The joint between a gripper's base and its housing must keep dust and splashed coolant from a circuit board; 1,000 seals a year are needed. The seal lies in a recess 0.65 mm deep in the base, whose rim touches the housing when four M3 screws at x ±27, y ±15 are tight.

About the centre, one quarter of the base's outline runs through x, y 46.5, 11.8; 43.5, 14.3; 31.5, 14.3; 31.5, 17.0 and 21.5, 25.3. The inner corner at 31.5, 14.3 is rounded to a radius of 1.5 mm. The recess lies 0.8 mm inside it, with outer corners of 3.5 mm radius. The board's opening has corners at 39, 10.8; 24.7, 10.8 and 14.7, 20.8, with radii of 3.5, 2 and 3.5 mm. The housing's wall is only 1.8 mm thick at its narrowest. The joint is opened only for repair.

With walls this thin and only four screws, the seal must close under little force. A solid rubber sheet would push the joint apart between the screws. Closed-cell foam yields easily and does not soak up coolant.

I take 1 mm sheet. In the 0.65 mm recess it is squeezed by 35 percent, and the rim, not the foam, sets the height of the joint. The outline stays 0.15 mm inside the recess, so the sheet drops in without buckling. Along the long sides the band is 2.55 mm wide, of which about 1.5 mm meets the housing's wall; where that wall is thinnest, about 0.9 mm does.

The inner edge follows the board's opening. Four 3.4 mm holes pass the screws and hold the piece in place during assembly. It is all one flat shape, so a steel-rule die cuts outline, opening and holes in one stroke.

CAD program (CadQuery, mm):

```python
"""Gasket."""

import cadquery as cq

CLEARANCE = {2: 2.2, 2.5: 2.9, 3: 3.4, 4: 4.5}
POCKET_R = 3.5
BODY_X = 46.5
FRAME_Y = 14.3
SHIELD_X = 24.5
SHIELD_Y = 25.3
FLARE_X = 31.5
BEVEL_W, BEVEL_H, BLEND_R = 3, 2.5, 1.5
FLARE_Y = SHIELD_Y - (FLARE_X - SHIELD_X + BEVEL_W) * BEVEL_H / BEVEL_W  # where the bevel meets the flare's wall
BASE_SCREW_X = 27
BASE_SCREW_Y = 15
GASKET_T = 1
GASKET_LIP = 0.8
GASKET_PLAY = 0.15
BASE_WINDOW = [(24.7, 10.8, 2), (14.7, 20.8, POCKET_R)]
BASE_SHELF_X = 39


def rounded(corners):
    """A polygon through corners (x, y, radius)."""
    polygon = cq.Wire.makePolygon([cq.Vector(x, y, 0) for x, y, _ in corners], close=True)
    for x, y, radius in corners:
        if radius:
            corner = min(polygon.Vertices(), key=lambda v: (v.X - x) ** 2 + (v.Y - y) ** 2)
            polygon = polygon.fillet2D(radius, [corner])
    return polygon


def both_sides(corners):
    return [*corners, *[(-x, y, r) for x, y, r in corners[::-1]]]


def both_ends(corners):
    return [*[(x, -y, r) for x, y, r in corners[::-1]], *corners]


def base_outline():
    return rounded(both_sides(both_ends([
        (BODY_X, FRAME_Y - BEVEL_H, 0), (BODY_X - BEVEL_W, FRAME_Y, 0), (FLARE_X, FRAME_Y, BLEND_R),
        (FLARE_X, FLARE_Y, 0), (SHIELD_X - BEVEL_W, SHIELD_Y, 0)])))


def base_window(half_length):
    return rounded(both_sides(both_ends([(half_length, BASE_WINDOW[0][1], POCKET_R), *BASE_WINDOW])))


def gasket_outline(inset):
    return base_outline().offset2D(-inset - POCKET_R)[0].offset2D(POCKET_R)[0]


result = (
    cq.Workplane("XY")
    .newObject([gasket_outline(GASKET_LIP + GASKET_PLAY), base_window(BASE_SHELF_X)])
    .toPending()
    .rarray(2 * BASE_SCREW_X, 2 * BASE_SCREW_Y, 2, 2)
    .circle(CLEARANCE[3] / 2)
    .extrude(GASKET_T)
)
```
